- Links a rocker's pivot tube to the seat of a front castor under a robot with a 1000 kg rack.
- Datum: pivot axis; x forward, z up.
- Pivot tube: Ø44, welded in.
- Castor seat: plate 10 thick and 104 wide, x 109 to 201, top at z 18; the cheek stands over its middle. Castor below, swivel axis at x 155, trail 28.
- Fixed webs: one ends at x −38 behind the tube; another spans x 44 to 50 with its top at z −20. The rocker swings 2.5° each way.
- Load: 2.25 kN upward at rest, 3 kN in braking. In turns on the spot the trail moves the 2.25 kN by 28 mm to either side, hence ±63 N m of twist, about a million times.
- Dry warehouse; 6000 a year.

Twist, repeated at every turn, decides the thickness. The cheek stands on the seat along 80 mm. With 15 mm of plate, 63 N m gives 63,000 / (80 x 15² / 6) = 21 MPa at that foot, either way. At 8 mm it would be 74, too much beside a weld that sees a million reversals.

Upward bending doesn't reverse. Behind the seat the plate is about 41 mm high, and 3 kN at 46 mm plus the trail of 28 gives 53 MPa. The peak is just ahead of the ring, at x 40: there the plate is 50 mm high, and 3 kN at 115 mm plus the trail gives 429,000 / (15 x 50² / 6) = 69 MPa, a fifth of the yield strength.

The part is laser-cut S355 and needs no machining, since the weld takes up the 0.2 mm of play round the tube. A ring 11 mm wide surrounds the tube and stays 5 mm clear of the web behind. The lower edge passes 8 mm over the front web, where the swing takes about 2. Toward the tip the plate's height tapers to 8 mm, as the load fades there.

The part in build123d (millimetres):

```python
"""Castor cheek. From the pivot boss forward over the middle of the castor's shelf; the castor's trail twists it at each turn on the spot.

Drawn flat: x is forward, y is up and the thickness runs along z. The pivot axis is at x 240, y 90.
"""

from build123d import *

SHORT_WEB_X = 284
CASTOR_H = 98
SHELF_T = 10
CASTOR_SEAT = (92, 104)
FRONT_CASTOR = (395, 208)
WHEEL_R = 90
CHEEK_T = 15
PIVOT_X = 240
BOSS_D = 44


def rods(points, d, z0, z1, mode=Mode.ADD, plane=Plane.XY):
    """Round bosses from z0 to z1 above a plane, in the part that is being built."""
    with Locations(plane), Locations(*[(x, y, (z0 + z1) / 2) for x, y in points]):
        Cylinder(d / 2, abs(z1 - z0), mode=mode)


def holes(points, d, z0, z1, plane=Plane.XY):
    rods(points, d, z0, z1, Mode.SUBTRACT, plane)


def outline(corners):
    """A sketch from corners (x, y) or (x, y, radius)."""
    with BuildSketch() as sketch:
        with BuildLine():
            Polyline(*[c[:2] for c in corners], close=True)
        make_face()
        for x, y, r in [c for c in corners if len(c) > 2]:
            fillet(sketch.vertices().sort_by_distance((x, y, 0))[0], r)
    return sketch.sketch


(back, tip), top = (FRONT_CASTOR[0] + s * CASTOR_SEAT[0] / 2 for s in (-1, 1)), CASTOR_H + SHELF_T
with BuildPart() as cheek:
    with BuildSketch():
        add(outline([(PIVOT_X, 62), (SHORT_WEB_X - 4, 77), (back, CASTOR_H - 2), (back, top), (tip - 12, top), (tip - 12, top + 8), (back, top + 30, 40), (PIVOT_X, 121)]))
        with Locations((PIVOT_X, WHEEL_R)):
            Circle(BOSS_D / 2 + 11)
    extrude(amount=CHEEK_T)
    holes([(PIVOT_X, WHEEL_R)], BOSS_D + 0.2, 0, CHEEK_T)

result = cheek.part
```
